A 5-litre plastic jug hangs under a spraying drone, and a two-piece ring round its neck must carry it and seal it. Measure from the underside of the jug's flange, which is 90 mm across and 2 mm thick on an 80 mm neck. Above it come a gasket, 2 mm free and 1.7 mm when tight, and a fixed cap. The cap's rim is also 90 mm across and 2 mm thick, and narrows above that at 45 degrees to 80 mm. Hose fittings begin 12.5 mm up; the neck is straight for 7 mm down; hoses leave 70 mm of radius. The liquid weighs 49 N, and a hard turn adds 8.6 N m of tilt. It should come off with one key. 400 halves a year.

Closing the ring should also squeeze the gasket, so I use the cap's cone. A 45 degree flank inside the collar rides up it, and each millimetre that the halves move in lifts the jug by a millimetre. The gasket needs only 0.3 mm.

Below, a 2.5 mm lip carries the jug's flange. The tilt puts about 100 N on one side of it, which is why the part is milled 6061-T6. The groove is 91 mm across and the outside 96 mm, so 2.5 mm of wall remains at the thinnest place.

Flat ears, 7 mm thick, reach 60 mm from the axis and take an M4 screw at 55 mm. One ear has a clearance hole and the other a thread. Turned half round, the same piece is its own partner, so there is one part to make and stock. A 1 mm gap between the halves leaves travel for tightening.

CAD program (FreeCAD, mm):

```python
"""Collar half. Its lip, at z = 0, carries the jug's flange; its flank rides up the cap's cone and squeezes the gasket"""

import math

import FreeCAD as App
import Part
from FreeCAD import Vector

SIDES = (1, -1)
M4_HOLE = 4.5
CLAMP_GAP = 1
TANK_WALL = 2
NECK_D = 80
NECK_FLANGE_D = 90
CAP_RIM = 2
GASKET_SET = 1.7  # as the collar squeezes it
COLLAR_D = 96
COLLAR_PLAY = 0.5
COLLAR_LIP = 2.5
COLLAR_TOP = 11.5
COLLAR_EAR = (7, 60)  # thickness, and reach from the axis
COLLAR_SCREW_Y = 55
COLLAR_CORNER = 3.5
COLLAR_GROOVE = TANK_WALL + GASKET_SET + CAP_RIM - COLLAR_PLAY  # up to its 45 degree flank
COLLAR_SCREW_Z = (COLLAR_TOP - COLLAR_LIP) / 2


def collar_outline(z):
    outer, inner = COLLAR_D / 2, NECK_D / 2 + COLLAR_PLAY
    gap = CLAMP_GAP / 2
    ear, reach = gap + COLLAR_EAR[0], COLLAR_EAR[1]
    inner_y = math.sqrt(inner**2 - gap**2)

    # centre of the fillet between ear and rim, and its direction from the axis
    corner_x = ear + COLLAR_CORNER
    corner_y = math.sqrt((outer + COLLAR_CORNER)**2 - corner_x**2)
    angle = math.atan2(corner_y, corner_x)
    rim_x, rim_y = outer * math.cos(angle), outer * math.sin(angle)
    mid_x = corner_x - COLLAR_CORNER * math.cos(angle / 2)
    mid_y = corner_y - COLLAR_CORNER * math.sin(angle / 2)

    rim = Part.Arc(Vector(rim_x, -rim_y, z), Vector(outer, 0, z), Vector(rim_x, rim_y, z))
    upper_corner = Part.Arc(Vector(rim_x, rim_y, z), Vector(mid_x, mid_y, z), Vector(ear, corner_y, z))
    upper_ear = Part.makePolygon([
        Vector(ear, corner_y, z), Vector(ear, reach, z), Vector(gap, reach, z), Vector(gap, inner_y, z)
    ])
    bore = Part.Arc(Vector(gap, inner_y, z), Vector(inner, 0, z), Vector(gap, -inner_y, z))
    lower_ear = Part.makePolygon([
        Vector(gap, -inner_y, z), Vector(gap, -reach, z), Vector(ear, -reach, z), Vector(ear, -corner_y, z)
    ])
    lower_corner = Part.Arc(Vector(ear, -corner_y, z), Vector(mid_x, -mid_y, z), Vector(rim_x, -rim_y, z))

    return Part.Face(Part.Wire(
        [rim.toShape(), upper_corner.toShape()]
        + upper_ear.Edges
        + [bore.toShape()]
        + lower_ear.Edges
        + [lower_corner.toShape()]
    ))


groove, deep = NECK_FLANGE_D / 2 + COLLAR_PLAY, (NECK_FLANGE_D - NECK_D) / 2 + 1
half = collar_outline(-COLLAR_LIP).extrude(Vector(0, 0, COLLAR_LIP + COLLAR_TOP))

cavity = Part.makeCylinder(groove, COLLAR_GROOVE).fuse(
    Part.makeCone(groove, groove - deep, deep, Vector(0, 0, COLLAR_GROOVE))
)
cavity.rotate(Vector(0, 0, 0), Vector(0, 0, 1), 180)  # keeps the seam out of the half
half = half.cut(cavity)

for side, d in zip(SIDES, (M4_HOLE, 4)):
    half = half.cut(Part.makeCylinder(
        d / 2, 2 * COLLAR_EAR[0], Vector(0, side * COLLAR_SCREW_Y, COLLAR_SCREW_Z), Vector(1, 0, 0)
    ))

result = half.removeSplitter()
Part.show(result)
```
